We need a removable lid, two a year, for the 420 x 320 mm hood of an outdoor test rover; it also serves as the instrument deck. From its centre, x forward, in mm, the hood's flanges offer M3 threads at (±200,±90) and at (-190,-150), (-60,-150), (56,-150) and (190,-150), repeated half a turn on. On top go 3 kg of instruments with four M3 screws on a 75 mm square about (-135,0), a camera with a 1/4-20 screw at (-22,0), its lead through a grommet for a 19 mm hole and 3 mm panel at (-56,0), an antenna jack with a 6.35 mm thread at (-58,-88), and one spare M3 fixing at (-32,110).

The deck should stay flat and clear, so that an instrument plate can sit anywhere near its fixings. I cut it by laser from 3 mm 5052-H32 and paint it. The grommet asks for this thickness, and it also takes an M3 countersink, which is 1.9 mm deep, so all twelve lid screws lie flush.

A screw from above needs a thread in the panel that survives repeated use. The four instrument points and the spare one therefore have 4.2 mm holes for steel clinch nuts pressed in from below. The four instrument holes are countersunk too, so that flush screws can shut them against sand when nothing is mounted.

The camera's hole is 6.6 mm and the antenna's 6.5 mm, a close fit round their threads. The load of 30 N is small for a panel screwed down on all four sides.

The part in CadQuery (millimetres):

```python
"""Top panel."""

import cadquery as cq

CLEAR = {3: 3.4, 4: 4.5, 5: 5.5}
SINK = 2.24  # ISO 10642 head, in diameters


def corners(dx, dy, x=0, y=0):
    return [(x + a * dx / 2, y + b * dy / 2) for a, b in ((1, 1), (-1, 1), (-1, -1), (1, -1))]


BODY_L = 420
BODY_W = 320
LID_T = 3
RAIL = 20
RAIL_X, RAIL_Y = (BODY_L - RAIL) / 2, (BODY_W - RAIL) / 2
CLINCH_HOLE = 4.2
LONG_WALL_SCREWS, SHORT_WALL_SCREWS, END_WALL_SCREWS = (-190, -60), (56, 190), (-90, 90)


def round_body(side, end):
    """Points along the right side and the front, and the same half a turn on."""
    half = [(x, -RAIL_Y) for x in side] + [(RAIL_X, y) for y in end]
    return half + [(-x, -y) for x, y in half]


WALL_SCREWS = round_body(LONG_WALL_SCREWS + SHORT_WALL_SCREWS, END_WALL_SCREWS)
ANTENNA_AT = (-58, -88)
BULKHEAD = 6.5
CAMERA_AT = (-22, 0)
CAMERA_LEAD = -34
GROMMET_HOLE = 19
LID_HOLES = [(*ANTENNA_AT, BULKHEAD), (*CAMERA_AT, 6.6), (CAMERA_AT[0] + CAMERA_LEAD, 0, GROMMET_HOLE)]
PAYLOAD_X, SPARE_FIXING = -135, (-32, 110)
PAYLOAD_FIXINGS = corners(75, 75, PAYLOAD_X)  # clinch nuts for instruments, behind the camera and out of its view, shut by flush screws


def panel(holes):
    plate = (
        cq.Workplane("XY")
        .rect(BODY_L, BODY_W)
        .extrude(LID_T)
        .edges("|Z")
        .fillet(1)
    )
    for x, y, d in holes:
        plate = plate.faces(">Z").workplane(origin=(0, 0, LID_T)).pushPoints([(x, y)]).hole(d)
    return plate


result = (
    panel([*LID_HOLES, (*SPARE_FIXING, CLINCH_HOLE)])
    .faces(">Z")
    .workplane(origin=(0, 0, LID_T))
    .pushPoints(WALL_SCREWS)
    .cskHole(CLEAR[3], SINK * 3, 90)
    .faces(">Z")
    .workplane(origin=(0, 0, LID_T))
    .pushPoints(PAYLOAD_FIXINGS)
    .cskHole(CLINCH_HOLE, SINK * 3, 90)
)
```
